Two taper roller bearings, size 30206, sit side by side on a 30 mm journal in a rod's eye. Their inner rings face each other with a 4 mm gap, and something has to keep them exactly that far apart. The ring faces have a 1 mm corner at the bore and are 45 mm across; the rollers and cage turn outside that.

The rings are pressed on the journal, 30.02 in diameter, and clamped endwise. With the thrust of the rollers this comes to about 12 kN. Bearing play is set elsewhere, by shims at the outer rings, but the two faces must be parallel. The piece is laid in the eye by hand between the two bearings, before the journal enters all three, and the journal has to pass through it freely. It lives in grease. Each robot has six such eyes, so 360 a year.

A plain ring does it: 38 outside, 30.2 inside, 4 long. The bore clears the journal by 0.18 mm, so the journal passes freely through the ring while it is pressed into the two bearings. Until then a loose 29.9 mm pin through all three keeps the ring central; the journal pushes it out ahead of itself.

The outside stays well within the 45 mm ring faces, so it can't touch rollers or cage. After the corner at the bearing's bore and the ring's own 0.5 mm chamfers, contact runs from 32 to 37 mm diameter. That is 271 mm², and 12 kN gives about 45 MPa. C45 carries this without hardening.

It is turned from tube, which wastes little, and both faces can be cut square to the bore. Small length errors do no harm, since the shims take them up.

The model, in CadQuery:

```python
"""Eye spacer."""

import cadquery as cq

outside, inside, length = 38, 30.2, 4
chamfer = 0.5

result = (
    cq.Workplane("XY")
    .circle(outside / 2)
    .circle(inside / 2)
    .extrude(length)
    .faces("<Z or >Z")
    .edges()
    .chamfer(chamfer)
)
```
